Behind the shoulders of a two-armed robot, one thick cable divides into two arm harnesses. This housing protects the place, outside a space station.

- Datum: the flat back of the frame that it closes on, at the middle of its four M4 threads. These lie on 312 by 188 mm. A hollow in this back, 356 mm wide, 120 mm high and 10 mm deep, has its middle 26 mm lower.
- Harnesses 6 mm thick loop up to 27 mm behind the frame, anywhere between the threads.
- One round connector leaves sideways at the right, as seen from the front, 50 mm above the middle. It needs a 20.5 mm hole in a thin wall, and a flat inside for its nut, which is 35 mm across corners. Inside, two leads run from it to couplings sunk in the frame, one for each arm.
- The connector's plug has a ring 34 mm wide, then a shell 30 mm wide that lies over a leg of the frame. The leg begins 189 mm from the middle. It stands 8.8 mm behind the datum at the shell, and 9.3 mm at its far side.
- It goes on last, over the finished wiring, and comes off for service from behind.
- It carries no load but the connector's cable and launch vibration.
- Two a year.

Since it closes over finished wiring, the housing is a plain lidless box with its opening toward the frame. It measures 326 by 202 mm and 48 mm deep. The nut sets the depth: with the connector 28 mm behind the rim, 18.5 mm remain to the floor, and the nut needs 17.5. The leg sets those 28 mm: the plug's shell clears it by 4.2 mm, and its ring by 1.7 mm when the plug is drawn off. At 24 mm the shell would clear it by only 0.2 mm, and the ring would catch on it by 2.3 mm.

Long M4 screws pass through the corners from behind, so the box comes loose without reaching inside. The connector's two leads are then unplugged from the frame, and need some 100 mm of slack to let a hand in. The inner corners have a 30 mm radius, which leaves 3.8 mm of metal round the screw holes; a radius of 8 mm would open them into the room. The flat of the side wall still ends 1 mm above the nut.

I mill it from 6061 plate, and turn it on its side for the connector's hole. Walls are 2.5 mm and the floor 1.5 mm. The frame's hollow leaves a gap of 10 by 112 mm under each side wall. The box's air leaves there at launch, so the gaps must stay open, though light and small debris can get in. So large a thin floor can drum at launch, and that has to be tested.

The part in CadQuery (millimetres):

```python
"""Head box."""

import cadquery as cq

CLEARANCE = {3: 3.4, 4: 4.5, 5: 5.5, 6: 6.6}
TIER_WALL = 2.5
TIER_FLOOR = 1.5
PLUG_HOLE = 20.5
HEAD_BOX = (326, 202)
HEAD_BOX_DEEP = 48
HEAD_BOX_CORNER = 30
HEAD_BOX_INSET = 7
HEAD_PLUG = (50, 28)  # above the middle of the head box, and behind its rim, where the plug's ring clears the frame's leg


def head_box_screws():
    return HEAD_BOX[0] - 2 * HEAD_BOX_INSET, HEAD_BOX[1] - 2 * HEAD_BOX_INSET


def head_plug_place():
    return cq.Workplane("YZ", origin=(HEAD_BOX[0] / 2, HEAD_PLUG[0], -HEAD_PLUG[1]))


def head_box_room():
    return (
        cq.Workplane("XY")
        .rect(HEAD_BOX[0] - 2 * TIER_WALL, HEAD_BOX[1] - 2 * TIER_WALL)
        .extrude(TIER_FLOOR - HEAD_BOX_DEEP)
        .edges("|Z")
        .fillet(HEAD_BOX_CORNER)
    )


box = (
    cq.Workplane("XY")
    .rect(*HEAD_BOX)
    .extrude(-HEAD_BOX_DEEP)
    .edges("|Z")
    .fillet(8)
    .cut(head_box_room())
    .copyWorkplane(cq.Workplane("XY"))
    .rarray(*head_box_screws(), 2, 2)
    .circle(CLEARANCE[4] / 2)
    .cutBlind(-HEAD_BOX_DEEP)
    .copyWorkplane(head_plug_place())
    .circle(PLUG_HOLE / 2)
    .cutBlind(-(TIER_WALL + 1))
)

result = box
```
